- Runs along the inside of a drone's nose, one on each side, where upper and lower shell meet. It backs that joint and ties the cross frames together.
- Datum: nose tip; X aft, Y outward, Z up from the shells' joint.
- Shells: 1 mm walls; outside half width 69 at X 67, 83 at X 105, 92 at X 143, 95 from X 190 to 354, where the shells begin to flare out into the wing root.
- Cross frames: 3 mm thick, centred on X 63.5, 191.5, 222.5 and 367.5. Each can give up 4.5 mm of its edge.
- Battery packs fill the bay from X 145.5 to 355.5, out to Y 66.
- Loads: landing shocks from the two middle frames, spread along the shells.
- Left and right should be the same piece. 300 a year.

The joint to be backed is a curve in one flat plane, so a strip cut flat from sheet follows it without bending. I take 3 mm birch plywood, laser-cut. Lying on the joint plane, it gives each shell 1.5 mm of edge to bond to.

It is 307 mm long and 9 mm wide, and stays clear of the packs. The outer edge follows the shells' inside with 0.16 mm left for epoxy, as far as X 355. Over the last 14 mm the shells flare away from it into the wing root, by about 10 mm at the end, so there it backs no joint and is bonded only to the frame.

At each of the four frames a 3.2 mm notch runs in from the inner edge and leaves about 4.4 mm of wood outside. The frame has the opposite notch, so the two are halved together. This fixes the two middle frames' stations while the adhesive cures. The first and last notches are open at the strip's ends and stop the end frames only from sliding toward the middle, so these two must be held against their shoulders until the adhesive has set. The outer half of the strip runs through from end to end.

The piece is even about its own plane. Turned over, it fits the other side, so one cutting file serves both.

The model, in CadQuery:

```python
"""Nose longeron."""

import math
import cadquery as cq

HULL_WALL = 1
DRAFT = math.tan(math.radians(1.5))
BOND = 0.16  # epoxy between a skin and what is bonded to it
PLY = 3
HULL = [(0, 0, 0, 0, 2.2), (29, 46, 24, 52, 2.3), (67, 69, 38, 83, 2.5), (105, 83, 47, 104, 2.7), (143, 92, 53, 118, 2.9), (190, 95, 57, 124, 3),
        (280, 95, 58, 124, 3), (430, 95, 56, 124, 3), (490, 95, 56, 124, 3), (590, 93, 53, 121, 3), (696, 84, 48, 103, 2.8), (790, 65, 42, 75, 2.6),
        (865, 46, 37, 52, 2.4), (940, 34, 34, 37, 2.2), (990, 31.5, 33, 33, 2.2), (1090, 31.5, 33, 33, 2.2), (1270, 31, 32, 32, 2.2),
        (1400, 27, 27, 27, 2), (1500, 27, 27, 27, 2)]
TOP_FULLNESS = 2.2
NOSE_FORMER = 63.5
FRONT_FORMER = 367.5
GEAR_FORMERS = (191.5, 222.5)
LONGERON = 9
LAP = 4.5


def faired(table, at):
    """The table's values at a place, on curves that never overshoot and that leave the first row as a round end does."""
    run = [math.sqrt(abs(row[0] - table[0][0])) for row in table]
    s = math.sqrt(max((at - table[0][0]) * math.copysign(1, table[1][0] - table[0][0]), 0))
    k = min(sum(r <= s for r in run), len(run) - 1) - 1
    step, values = run[k + 1] - run[k], []
    t = (s - run[k]) / step
    for col in range(1, len(table[0])):
        rate = lambda i: (table[i + 1][col] - table[i][col]) / (run[i + 1] - run[i])
        rates = [(rate(max(i - 1, 0)), rate(min(i, len(run) - 2))) for i in (k, k + 1)]
        p, q = (2 * a * b / (a + b) if a * b > 0 else 0 for a, b in rates)
        values.append((1 - t) ** 2 * ((1 + 2 * t) * table[k][col] + t * step * p) + t * t * ((3 - 2 * t) * table[k + 1][col] + (t - 1) * step * q))
    return values


def spread(a, b, count):
    return [a + (b - a) * k / (count - 1) for k in range(count)]


def polar(r, degrees):
    return r * math.cos(math.radians(degrees)), r * math.sin(math.radians(degrees))


ROLL = [polar(1, a)[::-1] for a in range(-24, 91, 6)]  # a ball that rolls along the inside of a skin


def hull(x, inset=0):
    """Half width, height, depth and lower fullness of the fuselage, so far inside its face."""
    rolled = [[size - inset * c for size in faired(HULL, x - inset * s)[:3]] for s, c in ROLL]
    return (*(min(sizes) for sizes in zip(*rolled)), faired(HULL, x)[3])


def hull_half(x, side, inset=0):
    width, height, depth, full = hull(x, inset)
    return (width, height, min(TOP_FULLNESS, full)) if side > 0 else (width, depth, full)


def hull_y(x, z, inset=0):
    width, high, n = hull_half(x, 1 if z > 0 else -1, inset)
    return (width - DRAFT * abs(z)) * (1 - abs(z / high) ** n) ** (1 / n)


def about(middle, size):
    return middle - size / 2, middle + size / 2


def mortise(xs, ys):
    """For a tenon between these limits."""
    return cq.Workplane("XY", origin=(sum(xs) / 2, sum(ys) / 2, 0)).box(max(xs) - min(xs) + 0.2, max(ys) - min(ys) + 0.2, 2 * PLY)


def deck_edge(xs, z):
    return [(x, hull_y(x, z, HULL_WALL + BOND)) for x in spread(*xs, 18)]


def lap_y(x):
    return min(hull_y(face, PLY / 2, HULL_WALL + BOND) for face in about(x, PLY)) - LAP


def longeron(end, *formers):
    """It laps both shells across their seam, and is halved into the formers. This sets their stations, but the notches at its ends are open and stop those formers one way only."""
    edge = deck_edge((formers[0] - PLY / 2, end), PLY / 2)
    inner = [(x, y - LONGERON) for x, y in edge[::-1]]
    steps = list(range(len(edge)))
    # Flat pieces lie evenly about z = 0, so that one serves left and right.
    part = (
        cq.Workplane("XY")
        .spline(edge, parameters=steps)
        .lineTo(*inner[0])
        .spline(inner, parameters=steps)
        .close()
        .extrude(PLY / 2, both=True)
    )
    for x in formers:
        part = part.cut(mortise(about(x, PLY), (0, lap_y(x))))
    return part


result = longeron(FRONT_FORMER + PLY / 2, NOSE_FORMER, *GEAR_FORMERS, FRONT_FORMER)
```
